A removable cart handle has two legs of 35 × 2 mm steel tube. Each beds in an upright of the same tube, which is cut open towards the leg; the upright's axis lies 15.3 mm outboard of the leg's axis. An M8 bolt runs square through both, from the upright's outer wall to a hand knob on the leg's inboard side.

Design the part inside that joint which guides the bolt across and keeps the knob from squeezing the leg flat. The knob pulls with up to 3 kN, and all of that pull must go into seating the leg in the upright. Users refit the handle by feel, outdoors. Two go on each machine, 6,000 a year.

A tube round the bolt does both jobs. It is mild steel, 12 mm outside and 9 mm inside, sawn to length. It stands on the inside of the leg's inboard wall, passes out through the outboard wall and is welded there. The knob's pull thus runs through the sleeve to the wall that beds in the upright: 3 kN on 49.5 mm² is 61 MPa.

The length is the main choice. At 42.9 mm it crosses the gap but ends 1 mm short of where it would touch the upright's outer wall. If it touched, it would take the pull itself and the leg could stay loose in its seat.

The outer end is countersunk to 11 mm, so that a bolt pushed in blind finds the bore. That leaves a 0.5 mm rim. The sleeve is coated together with the handle, after welding.

CAD program (FreeCAD, mm):

```python
"""Handle sleeve."""

import FreeCAD as App
import Part
from FreeCAD import Vector
from math import sqrt

TUBE_D = 35
TUBE_WALL = 2
CRADLE_CUT = 5.5
NEST = CRADLE_CUT + sqrt((TUBE_D / 2) ** 2 - (TUBE_D / 2 - TUBE_WALL) ** 2 + CRADLE_CUT ** 2)  # handle axis to upright axis
SLEEVE_D = 12
SLEEVE_WALL = 1.5
SLEEVE_SEAT = sqrt((TUBE_D / 2 - TUBE_WALL) ** 2 - (SLEEVE_D / 2) ** 2)  # from a tube's axis to where a sleeve stands on its wall
KNOB_DRAW, SLEEVE_MOUTH = 1, 11  # the handle's welded sleeves end short of the uprights, so the knobs pull the handle into its cradles
HANDLE_SLEEVE_L = 2 * SLEEVE_SEAT + NEST - KNOB_DRAW

tube = Part.makeCylinder(SLEEVE_D / 2, HANDLE_SLEEVE_L)
tube = tube.cut(Part.makeCylinder(SLEEVE_D / 2 - SLEEVE_WALL, HANDLE_SLEEVE_L))
mouth = Part.makeCone(0, SLEEVE_MOUTH / 2, SLEEVE_MOUTH / 2, Vector(0, 0, HANDLE_SLEEVE_L - SLEEVE_MOUTH / 2))
tube = tube.cut(mouth)  # leads the bolt in

result = tube
Part.show(result)
```
